A servo motor turns a robot's base axis through a spur stage and, after it, a 34.86 to 1 reducer. Needed is the small gear on the motor's shaft. Distances are from the motor's mounting face.

- Mating gear: module 2, 100 teeth, 20° pressure angle, from 40 to 62 mm; centre distance 130 mm.
- Motor shaft 35 mm, with a 10 × 8 mm key. Its shoulder is at 5 mm and its end at 62 mm.
- A washer and an M12 screw in the shaft's end draw the gear against the shoulder.
- Gear and motor go in together through a 68 mm hole.
- Torque up to 65 N m, both ways, with constant reversals; up to 4,500 rpm, in grease.
- Backlash in the mesh about 0.1 mm, since it shows at the robot's hand.
- 400 a year; there is no gear grinder in the house.

The centre distance leaves 2 × 130 / 2 − 100 = 30 teeth. Their tip circle is 64 mm, which passes the 68 mm hole.

At 65 N m the teeth carry 65 / 0.03 = 2.2 kN, back and forth for years. I choose 16MnCr5, hobbed and case-hardened for a hard flank over a tough core. Hardening distorts, so bore, seat face and flanks are ground afterwards, the flanks by an outside firm. Each tooth is 0.05 mm thin, which is this gear's half of the backlash.

A 34 mm hub brings the teeth to the mating gear. They are 24 mm wide and overlap it by 1 mm at each side. The hub's 52 mm is less than the 55 mm root circle, so the hob can run out over it. Hub and teeth together measure 58 mm and end 1 mm past the shaft, so the washer clamps the gear and not the shaft. Over the keyway 6.7 mm of steel is left under the teeth and 5.2 mm in the hub.

The model, in CadQuery:

```python
"""J1 (base axis) pinion. z = 0 is its seat face on the shaft's shoulder, 5 mm from the motor's mounting face; +z points to the shaft's end."""

import math
import cadquery as cq


def polar(radius, angle):
    return (radius * math.cos(math.radians(angle)), radius * math.sin(math.radians(angle)))


KEY = {12: (4, 4, 2.5, 1.8), 14: (5, 5, 3, 2.3), 19: (6, 6, 3.5, 2.8), 35: (10, 8, 5, 3.3)}  # DIN 6885: wide, high, in shaft, in hub
LEAD_IN = 0.8
BACKLASH = {1: 0.045, 1.5: 0.12, 2: 0.05}  # by module, off each gear's teeth; the 0.1 of the J1 mesh is 0.06 at the tool
module, teeth, width, bore, hub_d, hub_l = 2, 30, 24, 35, 52, 34


def tooth_half_angle(module, teeth, radius, shift=0):
    """Half the angle that a 20 degree involute tooth spans at that radius."""
    def involute(angle):
        return math.tan(angle) - angle
    base = module * teeth / 2 * math.cos(math.radians(20))
    return math.degrees((math.pi / 2 + 2 * shift * math.tan(math.radians(20)) - BACKLASH[module] / module) / teeth + involute(math.radians(20)) - involute(math.acos(min(base / radius, 1))))


def spur_profile(plane, module, teeth, shift=0):
    """The closed outline of the gear's teeth, drawn on the workplane."""
    root, tip = module * (teeth / 2 + shift - 1.25), module * (teeth / 2 + shift + 1)
    radii = [root + (tip - root) * k / 6 for k in range(7)]
    halves, step = [tooth_half_angle(module, teeth, r, shift) for r in radii], 360 / teeth
    profile = plane.moveTo(*polar(root, -halves[0]))
    for k in range(teeth):
        rising, falling = ([polar(r, k * step + way * a) for r, a in zip(radii, halves)] for way in (-1, 1))
        profile = (
            profile.spline(rising[1:], includeCurrent=True)
            .threePointArc(polar(tip, k * step), falling[-1])
            .spline(falling[-2::-1], includeCurrent=True)
            .threePointArc(polar(root, (k + 0.5) * step), polar(root, (k + 1) * step - halves[0]))
        )
    return profile.close()


wide, _, _, deep = KEY[bore]

gear = spur_profile(cq.Workplane("XY").workplane(offset=hub_l), module, teeth).extrude(width)
keyway = cq.Workplane("XY").box(bore / 2 + deep, wide, hub_l + width, centered=(False, True, False))

pinion = (
    cq.Workplane("XY")
    .circle(hub_d / 2)
    .extrude(hub_l)
    .union(gear)
    .cut(cq.Workplane("XY").circle(bore / 2).extrude(hub_l + width))
    .faces("<Z")
    .edges(cq.selectors.RadiusNthSelector(0))
    .chamfer(LEAD_IN)
    .cut(keyway)
)

result = pinion
```
